When the fingers of this prosthetic hand close, a link pushes the thumb's tail and closes the thumb against them. Design that link; we need 200 a year.

- It runs on a 6 mm pin at the fingers and a 5 mm pin at the thumb, 40.2 mm apart. Both are steel, and greased.
- The room along the pins is 3 mm at the fingers and 2.8 mm at the thumb, and the link must move freely in it.
- With the hand wide open, the fingers' sleeve, 8 mm across, stands beside the link. Its centre is then 11.6 mm along from the finger pin and 7.0 mm off the line between the pins.
- The largest push is 1120 N. It comes when the thumb alone is blocked with the hand wide open, and the motor at its limit turns the fingers with 7.8 N m.
- Play at the pins shows as slack at the thumb's tip, so keep it small.

A straight bar between the two eyes would run into the sleeve. Its edge would lie about 4.7 mm off the centre line, and the sleeve's begins at 3 mm. One side is therefore hollowed at 10 mm radius, which clears the sleeve by 0.7 mm.

The neck that remains is 6.9 mm wide and 2.5 mm thick. It lies 1.25 mm off the line of push, so it carries 65 MPa of pressure and 71 MPa of bending. C45 bears the sum, 136 MPa, with ease: it yields at about 340 MPa. Steel is chosen for the eyes, which rock under up to 1120/(5 × 2.5) = 90 MPa on narrow edges.

The outline is laser-cut from sheet. The holes are then reamed 0.08 mm over the pins' nominal sizes, to keep the thumb's slack down. The eyes have outside radii of 5 and 4 mm. At 2.5 mm thick, the link keeps 0.5 mm of play at the finger pin and 0.3 mm at the thumb's.

The model, in build123d:

```python
"""Thumb link."""

import math
from build123d import *

def polar(r, angle, about=(0, 0)):
    return (about[0] + r * math.cos(math.radians(angle)), about[1] + r * math.sin(math.radians(angle)))


RUN = 0.04  # running clearance, added to the radius of each hole
FIRST_MODULE, PINION_TEETH, GEAR_TEETH = 0.5, 16, 46
SECOND_MODULE = 0.7
COUNTER_TEETH = 13
SECTOR_TEETH = 55
DRIVE_AT = (18, -2)
COUNTER_AT = polar(FIRST_MODULE * (PINION_TEETH + GEAR_TEETH) / 2, 0, DRIVE_AT)
FINGER_BEARING = -44  # from the countershaft
FINGER_AT = polar(SECOND_MODULE * (COUNTER_TEETH + SECTOR_TEETH) / 2, FINGER_BEARING, COUNTER_AT)
THUMB_AT = (49, 21)
CROSS_PIN, TAIL_PIN = polar(13.5, 26), polar(13.8, 196)  # from the finger and the thumb pivot
LINK_FROM, LINK_TO = (FINGER_AT[0] + CROSS_PIN[0], FINGER_AT[1] + CROSS_PIN[1]), (THUMB_AT[0] + TAIL_PIN[0], THUMB_AT[1] + TAIL_PIN[1])
LINK_L = math.dist(LINK_FROM, LINK_TO)
CROSS_D = 6
LINK_T = 2.5
LINK_R = (5, 4)
LINK_RELIEF = (12, 12.2, -10)  # it passes the finger sleeve when the hand is open
TAIL_JOURNAL_D = 5


def round_circles(circles):
    """The outline that runs anticlockwise round circles (x, y, radius), and inside those with a negative radius."""
    ways = [math.degrees(math.atan2(b[1] - a[1], b[0] - a[0]) - math.asin((b[2] - a[2]) / math.dist(a[:2], b[:2]))) - 90 for a, b in zip(circles, [*circles[1:], circles[0]])]
    edges = []
    for k, (x, y, r) in enumerate(circles):
        start, after = ways[k - 1], circles[(k + 1) % len(circles)]
        sweep = (ways[k] - start) % 360 - 360 * (r < 0)
        if r:
            edges.append(Edge.make_three_point_arc(*(polar(r, start + sweep * f, (x, y)) for f in (0, 0.5, 1))))
        edges.append(Edge.make_line(polar(r, ways[k], (x, y)), polar(after[2], ways[k], after)))
    return Face(Wire(edges))


def link_outline():
    return round_circles([(0, 0, LINK_R[0]), (LINK_L, 0, LINK_R[1]), LINK_RELIEF])


face = link_outline()
first = CROSS_D + 2 * RUN
at = (LINK_L, 0)
second = TAIL_JOURNAL_D + 2 * RUN
thick = LINK_T

with BuildPart() as piece:
    with BuildSketch():
        add(face)
        Circle(first / 2, mode=Mode.SUBTRACT)
        with Locations(at):
            Circle(second / 2, mode=Mode.SUBTRACT)
    extrude(amount=thick)

result = piece.part
```
